- Middle deck of a rotating carrier. It holds a servo motor and the clamp of a central shaft.
- Datum: main axis, x toward the motor. Four pillars below and four spacers above meet it at 66 mm radius, at 45° and every 90° on; each has a Ø9.96 spigot 2.5 mm long.
- A Ø18.5 shaft passes through the centre and may run 0.4 mm off.
- The shaft's clamp hangs underneath: M5 screws at x -29 and -45, y 26 and -8; 5 mm dowels at (-37, 27) and (-37, -9).
- The motor's case, 40 mm square, hangs through at x = 51. Its mounting plate lies on top, with M4 screws at x 41 and 61, y ±29, and slides 2.25 mm either way along x.
- A 9 mm wide endless belt above must be replaceable without dismantling the carrier.
- Up to 65 N m from the clamp. Fixed uprights stand 94 mm from the axis. 150 a year.

A flat disc does this, milled from 6061 aluminium and anodised: Ø150, which turns 19 mm clear of the uprights, and 8 mm thick. The pillar and spacer spigots enter the same reamed Ø10 holes from both sides and leave 3 mm between them, so one hole lines up both levels. The clamp's 65 N m puts only 65 / 0.066 / 4 = 246 N on each of these joints.

The motor sits in a notch 44 mm wide and open to the rim, so motor, plate and pulley slide in sideways as one unit. It has 2 mm at each side, and 0.7 mm toward the centre when slid fully in.

The centre bore is Ø26, 3.7 mm clear of the shaft. A 16 mm slot joins it to the notch. With motor and clamp off, the old belt drops through there and off the shaft's end. The clamp's dowel holes are reamed with its threads, so the clamp goes back where it was.

The model, in build123d:

```python
"""Carrier plate."""

import math
from types import SimpleNamespace
from build123d import *

DOWEL_GRIP = 0.02
LEAD_IN = 0.5
REACH_SERVO = SimpleNamespace(square=40, length=82, flange=5, spigot=(30, 2.5), bolt_r=23, screw=(4, 10), shaft=8, shaft_l=25, key=(3, 1.2, 15),
                              teeth=20, hub=20, rim=23, plate=(42, 70, 5), slots=[(i * 10, j * 29) for i in (-1, 1) for j in (-1, 1)])
HTD3 = {"pitch": 3, "back": 0.8, "land": 0.38, "tooth": [(0.35, 1.15), (0.8, 0.7), (1, 0)], "groove": (2.1, 1.84, 1.28, 0.88)}
NOTCH_R = 5.5
CARRIER_D = 150
CARRIER_MID_T = 8
PILLAR_R = 66
REGISTER_D = 10
CARRIER_MID_BORE = 26
BELT_WAY = 16
INPUT_TEETH = 72
REACH_BELT_TEETH = 84
CLAMP_HUB = (-23, 17)
CLAMP_BAR = (57, 73)
CLAMP_FOOT_X, CLAMP_FOOT_Y = (CLAMP_HUB[1] + CLAMP_BAR[0]) / 2, -9
CLAMP_SCREWS = [(CLAMP_FOOT_X + i * 8, CLAMP_FOOT_Y + j * 17) for i in (-1, 1) for j in (-1, 1)]
CLAMP_DOWELS = [(CLAMP_FOOT_X, CLAMP_FOOT_Y + j * 18) for j in (-1, 1)]
UP = Rot(0, 0, 0)
DOWN = Rot(180, 0, 0)
ABOVE, BELOW = (Align.CENTER, Align.CENTER, Align.MIN), (Align.CENTER, Align.CENTER, Align.MAX)


def polar(r, angle):
    return r * math.cos(math.radians(angle)), r * math.sin(math.radians(angle))


def circle_of(r, count, start=0):
    return [polar(r, start + 360 * k / count) for k in range(count)]


def on(points, z=0, way=UP, frame=UP):
    """Places on a level face; their z points out of it."""
    return [frame * Pos(x, y, z) * way for x, y in points]


def drill(places, d, depth):
    with Locations(*places):
        Cylinder(d / 2, depth, align=BELOW, mode=Mode.SUBTRACT)


def lead_in(places, d, size=LEAD_IN):
    with Locations(*places):
        Cone(d / 2, d / 2 + size, size, align=BELOW, mode=Mode.SUBTRACT)


def seat(places, d, depth):
    """A bored or reamed hole with a lead-in."""
    drill(places, d, depth)
    lead_in(places, d)


def pitch_r(form, teeth):
    return teeth * form["pitch"] / (2 * math.pi)


def belt_legs(wheels):
    """Anticlockwise round wheels (x, y, pitch radius; negative on the belt's back): heading and length of each span, and the wrap after it."""
    spans = []
    for (xa, ya, ra), (xb, yb, rb) in zip(wheels, wheels[1:] + wheels[:1]):
        apart = math.hypot(xb - xa, yb - ya)
        spans.append((math.atan2(yb - ya, xb - xa) + math.asin((ra - rb) / apart), math.sqrt(apart ** 2 - (ra - rb) ** 2), (xb, yb, rb)))
    return [(heading, span, wheel, abs(wheel[2]) * (math.copysign(1, wheel[2]) * (after[0] - heading) % math.tau))
            for (heading, span, wheel), after in zip(spans, spans[1:] + spans[:1])]


def taut(layout, form, teeth, slack, tight):
    """The wheels of layout(setting), at the setting between slack and tight that takes up a belt of so many teeth."""
    for _ in range(40):
        setting = (slack + tight) / 2
        if sum(span + wrap for _, span, _, wrap in belt_legs(layout(setting))) < teeth * form["pitch"]:
            slack = setting
        else:
            tight = setting
    return layout(setting)


def drive_wheels(side, servo, belt_teeth):
    return taut(lambda x: [(0, 0, pitch_r(HTD3, INPUT_TEETH)), (side * x, 0, pitch_r(HTD3, servo.teeth))], HTD3, belt_teeth, 40, 150)


REACH_WHEELS = drive_wheels(1, REACH_SERVO, REACH_BELT_TEETH)
REACH_MOTOR_X = REACH_WHEELS[1][0]
CENTRE = [(0, 0)]
PILLARS = circle_of(PILLAR_R, 4, 45)
CLAMP_TURN = Rot(0, 0, 180)


def motor_notch(servo, x):
    """Open toward the rim, so that the motor slides in with its plate and pulley."""
    with BuildSketch(mode=Mode.PRIVATE) as notch:
        with Locations((x + math.copysign(servo.square / 2, x), 0)):
            RectangleRounded(2 * servo.square + 6, servo.square + 4, NOTCH_R)
    return notch.sketch


t = CARRIER_MID_T
with BuildPart() as plate:
    Cylinder(CARRIER_D / 2, t, align=ABOVE)
    drill(on(CENTRE, t), CARRIER_MID_BORE, t)
    extrude(motor_notch(REACH_SERVO, round(REACH_MOTOR_X)), t, mode=Mode.SUBTRACT)
    # with motor and shaft clamp off, the reach belt drops through here and off the inner shaft's end
    Box(CARRIER_D / 2, BELT_WAY, t, align=(Align.MIN, Align.CENTER, Align.MIN), mode=Mode.SUBTRACT)
    seat(on(PILLARS, t) + on(PILLARS, 0, DOWN), REGISTER_D, t)
    drill(on(CLAMP_SCREWS, t, frame=CLAMP_TURN), 5, t)  # M5
    drill(on(CLAMP_DOWELS, t, frame=CLAMP_TURN), 5 - DOWEL_GRIP, t)  # reamed
    drill(on(REACH_SERVO.slots, t, frame=Pos(round(REACH_MOTOR_X), 0, 0)), 4, t)  # M4

result = plate.part
```
